If the control fails, a robot's turning axis must be stopped mechanically. This is the fixed half of that stop, one per robot, 300 a year.

- Datum: turning axis and floor. The part stands at the rear.
- Moving half: a radial lug 18 mm wide, radius 135 to 154 mm, height 206 to 220 mm, at the front when the axis is at zero. It must be stopped at 171° each way.
- A 16 × 13 × 5 mm buffer is glued to each side of the part and must meet the lug flat.
- Drive torque at the stop: 300 N m.
- Speed at the stop: up to 240°/s. With the arm stretched out and 6 kg carried at 1.06 m, about 18 kg m² turns, the drive's own parts included.
- Seat: a cast housing, top at 203 mm, in which a pocket is cut to suit this part; pocket floor at 179 mm, M6 thread at radius 156 mm.
- Room: radius 135 to 181 mm, 44 mm wide. Another part passes overhead at 221.5 mm.

The lug arrives 9° short of the block's centreline from either side. For the buffers to lie flat, the block's sides must slope 9° each way, so it is a wedge: 15.2 mm wide at radius 137.5 mm and 24.1 mm at 165.5 mm.

300 N m at 146 mm gives 2.06 kN, or 10 MPa on a buffer. The force acts about 10.5 mm above the housing. Even with the narrow width throughout, bending is 2,060 × 10.5 / (28 × 15² / 6) = 21 MPa, so C45 needs no hardening for the drive's push alone.

The blow is far worse, and the stop as drawn does not withstand it. At 240°/s, or 4.19 rad/s, the arm brings 18 × 4.19² / 2 = 158 J. Even if a buffer gave its whole 5 mm, the mean force would be 158 / 0.005 + 2,060 N = 33.7 kN, 16 times the push, and bending about 340 MPa, where unhardened C45 yields. A harder block alone would not save the stop: the same force bends the root of the lug, which is ductile iron, with 33,700 × 11 / (14 × 18² / 6) = 490 MPa, and that yields too.

The blow needs about 20 mm of crush at 10 kN: (10,000 − 2,060) × 0.02 = 159 J, with about 100 MPa in the block. But with the lug at 171°, only 14 mm lie between its side and the block's middle, for half the block and a buffer together. So no such crush fits between them within the brief, and the lead engineer must choose what gives way before the block is made:

- Travel. A crush tube about 30 mm long on each side of the lug replaces the buffers, its free end cut 10° aslant to meet the block flat. Being 25 mm longer than the buffer, it touches 10° sooner, at 161°, and the arm is at rest by 169°. The working travel then ends at 160° each way, not 170°. The block keeps its shape.
- Speed. The buffers and the travel stay. A buffer is solid rubber: its force climbs from nothing, and it gives only about half its 5 mm. With a peak of 10 kN it takes about (10,000 / 2 − 2,060) × 0.0025 = 7 J, so the axis must be held below about 50°/s, a fifth of its speed, by a limit that still works when the control fails. The buffer's measured force curve must confirm that speed.

The model below has the buffers and a travel of 170° each way. In that form the stop is not fit for 240°/s.

The block is 41 mm high: 24 mm in the pocket, which takes the blow, and 17 mm above it. The single M6 screw only holds it down, and its head lies in a counterbore 10 mm deep. The upright corners have 3.5 mm radius, so that an end mill can cut the matching pocket.

It is milled from flat bar in one clamping, and the gripped end is faced off afterwards.

CAD program (OpenSCAD, mm):

```openscad
// Stop block. x = 0 is the turning axis and +x points to the rear; z = 0 is the pocket's floor, 179 mm above the datum floor.

$fn = 96;
eps = 0.01;

J1_TRAVEL = [-170, 170];
M6_CLEAR = 6.6;
M6_SINK = 11;
OVERRUN = 1;  // a buffer is touched so many degrees past the joint's travel
BUFFER_T = 5;
STOP_X = [137.5, 165.5];
STOP_SEAT = 179;
STOP_TOP = 220;
STOP_R = 3.5;
STOP_BOLT = [156, 0];
STOP_GRIP = 31;
LUG_W = 18;

STOP_SLANT = 180 - J1_TRAVEL[1] - OVERRUN;
STOP_H = STOP_TOP - STOP_SEAT;

// The block's faces lie parallel to the lug's as it meets them.
function stop_half_width(x) =
    x * tan(STOP_SLANT) - (LUG_W / 2 + BUFFER_T) / cos(STOP_SLANT);

module stop_outline() {
    front = stop_half_width(STOP_X[0]);
    rear = stop_half_width(STOP_X[1]);
    offset(r = STOP_R) offset(delta = -STOP_R)
        polygon([
            [STOP_X[0], -front],
            [STOP_X[1], -rear],
            [STOP_X[1], rear],
            [STOP_X[0], front]
        ]);
}

// Clearance hole with a counterbore that reaches from the head's seat to the top.
module cleared() {
    translate([0, 0, -eps])
        cylinder(d = M6_CLEAR, h = STOP_GRIP + 2 * eps);
    translate([0, 0, STOP_GRIP])
        cylinder(d = M6_SINK, h = STOP_H - STOP_GRIP + eps);
}

difference() {
    linear_extrude(height = STOP_H) stop_outline();
    translate(STOP_BOLT) cleared();
}
```
